Requirements first: pass up to 160 N m from a reducer shaft to a wheel hub, in both directions, and close the hub's outer side. The wheel drives a pallet carrier. Places are in mm along the axis from the middle of the tyre, negative outward.

- Shaft: 30 across, ends at -62; key 8 wide, from -60 to -36, its top 18 from the axis.
- Hub: face at -35, bore 114.98, six M6 threads on 130.
- Tyre: bore 160, pushed onto the hub from this side. It must not come off.
- Outer ring of the wheel bearing: 115 across, its face at -20. It must be kept in place.
- Fixed parts inside: a disc 96 across, with screw heads that reach out to -31.
- The shaft carries no wheel load.

Background: dry halls; 200 a year.

One turned piece can do all three jobs. A disc 166 mm across and 8 mm thick lies on the hub and reaches past the tyre's 160 mm bore, so it holds the tyre as well. Six M6 screws clamp it.

Behind the disc a ring 114.9 mm across enters the hub, centres the flange and ends at -20 against the bearing's outer ring. It is bored to 109 mm, which clears the fixed disc. The screw heads stay 4 mm from the web.

Outward, a boss 56 mm across gives the shaft a bore 27 mm long, so the key bears over its full 24 mm. At 160 N m the key's side sees 160 / 0.015 = 10.7 kN on about 3 x 24 mm, or 148 N/mm². That calls for C45 rather than mild steel. The keyway is broached right through, and the piece is blackened.

CAD program (CadQuery, mm):

```python
"""Drive flange."""

import cadquery as cq

CHAMFER = 0.5
WHEEL_W = 70
RIM_D = 166
AXLE_END = -20
FLANGE_PCD = 130
CLEAR = {3: 3.4, 4: 4.5, 5: 5.5, 6: 6.6, 8: 9, 10: 11, 12: 13.5}
WHEEL_KEYWAY_W = 8
WHEEL_KEYWAY_TO = 18.3

# Half the section, to revolve about z: (radius, z), with a lead-in on each edge.
outside = [
    (56 / 2 - CHAMFER, -62),
    (56 / 2, -62 + CHAMFER),
    (56 / 2, -43),
    (RIM_D / 2 - CHAMFER, -43),
    (RIM_D / 2, -43 + CHAMFER),
    (RIM_D / 2, -WHEEL_W / 2 - CHAMFER),
    (RIM_D / 2 - CHAMFER, -WHEEL_W / 2),
    (114.9 / 2, -WHEEL_W / 2),
    (114.9 / 2, AXLE_END - CHAMFER),
    (114.9 / 2 - CHAMFER, AXLE_END),
]
inside = [
    (30 / 2 + CHAMFER, -62),
    (30 / 2, -62 + CHAMFER),
    (30 / 2, -WHEEL_W / 2 - CHAMFER),
    (30 / 2 + CHAMFER, -WHEEL_W / 2),
    (109 / 2, -WHEEL_W / 2),
    (109 / 2, AXLE_END - CHAMFER),
    (109 / 2 + CHAMFER, AXLE_END),
]

flange = (
    cq.Workplane("XZ")
    .polyline(outside + inside[::-1])
    .close()
    .revolve(360, (0, 0), (0, 1))
)

keyway = (
    cq.Workplane("XY", origin=(0, 0, -62))
    .center(WHEEL_KEYWAY_TO / 2, 0)
    .rect(WHEEL_KEYWAY_TO, WHEEL_KEYWAY_W)
    .extrude(62 - WHEEL_W / 2)
)

hub_holes = (
    cq.Workplane("XY", origin=(0, 0, -43))
    .polarArray(FLANGE_PCD / 2, 0, 360, 6)
    .circle(CLEAR[6] / 2)
    .extrude(8)
)

result = flange.cut(keyway).cut(hub_holes)
```
